An operator pulls a T handle at the rear of a swivelling deck to release its lock. We need the piece that guides the pull rod where it leaves the deck's end rail, and against which the handle comes to rest.

The rod is 15.875 mm in diameter and slides 22 mm. It leaves the rail's upright outer face through a 16.5 mm hole, 13 mm above the rail's underside. The handle is 43 mm long along the rod, with a hub 26 mm across, and no part of it may stand more than 85 mm out from the rail when at rest. A spring pulls it in with about 50 N.

Outdoor use, with dirt on the rod. 150 a year.

The rail's hole leaves the rod 0.6 mm of play and only an edge to slide on. A turned sleeve 35 mm long, over twice the rod's diameter, guides it more closely. It also puts the handle's end 78 mm from the rail, inside the 85 mm allowed, with room for fingers behind the grip.

The bore is 16.175 mm. Its 0.3 mm of play lets the rod slide with some dirt on it. The outside is 30 mm, so the handle's 26 mm hub lands fully on the end face; 50 N there is nothing for steel.

I make it from S355 bar, because it is welded to the rail. At that diameter it hangs 2 mm below the rail's underside, which I accept. Both ends have 0.8 mm chamfers inside and out, so the rod enters easily and no sharp edge meets a hand.

CAD program (build123d, mm):

```python
"""Lock boss."""

from build123d import *

PIN_PLAY = 0.3
LOCK_D = 15.875
LOCK_BOSS_L = 35


def half_section(*corners):
    """The half section of a turned piece about Z. Corners are (diameter, z) or (diameter, z, chamfer)."""
    spots = [Vector(c[0] / 2, 0, c[1]) for c in corners]
    points = []
    for k, (corner, spot) in enumerate(zip(corners, spots)):
        neighbours = (spots[k - 1], spots[(k + 1) % len(spots)])
        points += [spot + (n - spot).normalized() * corner[2] for n in neighbours] if len(corner) > 2 else [spot]
    return Face(Wire.make_polygon(points))


def ring_section(outer, bore, z0, z1, edge=0.5):
    return half_section((bore, z0, edge), (outer, z0, edge), (outer, z1, edge), (bore, z1, edge))


outer = 30
bore = LOCK_D
length = LOCK_BOSS_L

with BuildPart() as part:
    revolve(ring_section(outer, bore + PIN_PLAY, 0, length, 0.8), Axis.Z)

result = part.part
```
